- Job: close the front of a servo motor, lock its front bearing, hold the shaft seal and centre the motor on the customer's machine.
- Datum: the motor's mounting face, on the shaft axis; plus is outwards.
- Machine: 70 h7 pilot, 3 mm high. Anything higher must stay within 42 mm across and 9 mm.
- Motor bracket: flat face at 0 with a bore of 32.012 mm and, on a 52 mm circle, four M3 holes tapped 6 mm deep. The bearing's outer ring (32 mm) ends at -2.5 mm; a shim of 0.1 to 0.5 mm, nominally 0.3 mm, with a 25 mm bore, lies on it.
- A circlip turns with the shaft: 22 mm across its lugs, up to -1.5 mm.
- Seal: 26 mm outside, 5 mm wide, on a 14.8 mm shaft track that ends at +7.9 mm.
- Thrust from the bearing: 118 N outwards, at about 80 °C.
- 10,000 a year.

Three diameters must share one centre here: the pilot, the spigot in the bearing bore and the seal seat. I turn the cap from 6061-T6 bar and finish spigot, underside and pilot in one chucking. The seal seat opens the other way, so it is bored before that, together with the boss; soft jaws, bored true, then grip the boss and keep the seat within about 0.05 mm of the spigot's centre, which the seal's lip can follow.

The spigot is 32.062 mm across, a 0.05 mm press in the bore, so the pilot can't shift against the shaft. It is 2.2 mm long, which leaves 0.3 mm for the nominal shim. A 28 mm recess clears the circlip, and the spigot's rim presses on the outer ring only.

The seal needs 5 mm of seat, more than the pilot's height, so a 38 mm boss rises 4.5 mm above it, to 7.5 mm. A 22 mm shoulder stops the seal.

Four countersunk M3 screws on a 52 mm circle hold the cap and lie flush in the 3 mm plate. They share the 118 N, about 30 N each.

The model, in FreeCAD:

```python
"""Bearing cap. Sits in the bearing seat without play, locks the front bearing's outer ring through a shim, and carries the seal and the pilot."""

import FreeCAD as App
import Part
from FreeCAD import Vector

REAR_Z = 19.5
REAR_L = 18
FRONT_L = 16.5
SHEET = 0.5
END_SHEETS = 3
CORE_SHEETS = 36  # in the stator's core, behind the bracket
CORE_L = CORE_SHEETS * SHEET
STACK_Z = REAR_Z + REAR_L
CORE_Z = STACK_Z + END_SHEETS * SHEET
FRONT_Z = CORE_Z + CORE_L + END_SHEETS * SHEET
FACE_Z = FRONT_Z + FRONT_L
LEAD_IN = 0.4
PRESS = 0.05  # H7/u6
H7 = 0.012
CLEAR = {3: 3.4, 4: 4.5}
PILOT_D, PILOT_H = 70, 3
BOSS_D, BOSS_H = 38, 4.5
CAP_H = PILOT_H + BOSS_H
FRONT_BEARING = (15, 20.4, 32, 9)  # 6002: bore, inner ring, outside, width
FRONT_BEARING_Z = 63.5
SHOULDER_D = 28
SEAL_D = 26
SEAL_W = 5
SEAL_SHOULDER_D = 22
CAP_CIRCLE = 52
CAP_SINK_D = 6.9
CLIP_T = 1
SHIM_T = 0.3
CLIP_Z = FRONT_BEARING_Z + FRONT_BEARING[3]
CAP_SPIGOT_H = FACE_Z - CLIP_Z - SHIM_T


def quartered(x, y):
    """A point and its three copies, a quarter turn apart."""
    return [(x, y), (-y, x), (-x, -y), (y, -x)]


CAP_SCREWS = quartered(CAP_CIRCLE / 2, 0)


def half_section(points):
    """A (radius, height) outline to revolve about Z."""
    corners = [Vector(r, 0, z) for r, z in points]
    return Part.Face(Part.makePolygon(corners + corners[:1]))


CAP_OUTSIDE = [(BOSS_D / 2 - LEAD_IN, CAP_H), (BOSS_D / 2, CAP_H - LEAD_IN), (BOSS_D / 2, PILOT_H),
               (PILOT_D / 2 - LEAD_IN, PILOT_H), (PILOT_D / 2, PILOT_H - LEAD_IN), (PILOT_D / 2, 0)]
CAP_SPIGOT_D = FRONT_BEARING[2] + H7 + PRESS
CAP_SPIGOT = [(CAP_SPIGOT_D / 2, 0), (CAP_SPIGOT_D / 2, LEAD_IN - CAP_SPIGOT_H), (CAP_SPIGOT_D / 2 - LEAD_IN, -CAP_SPIGOT_H)]
CAP_RECESS = [(SHOULDER_D / 2, -CAP_SPIGOT_H), (SHOULDER_D / 2, CLIP_T), (SEAL_SHOULDER_D / 2, CLIP_T)]
CAP_SEAT = [(SEAL_SHOULDER_D / 2, CAP_H - SEAL_W), (SEAL_D / 2, CAP_H - SEAL_W), (SEAL_D / 2, CAP_H - LEAD_IN), (SEAL_D / 2 + LEAD_IN, CAP_H)]

cap = half_section(CAP_OUTSIDE + CAP_SPIGOT + CAP_RECESS + CAP_SEAT).revolve(Vector(0, 0, 0), Vector(0, 0, 1), 360)
for x, y in CAP_SCREWS:
    cap = cap.cut(Part.makeCylinder(CLEAR[3] / 2, PILOT_H + 2, Vector(x, y, -1)))
    # 90 degree countersink, as deep as its radius
    cap = cap.cut(Part.makeCone(0, CAP_SINK_D / 2, CAP_SINK_D / 2, Vector(x, y, PILOT_H - CAP_SINK_D / 2)))

result = cap
Part.show(result)
```
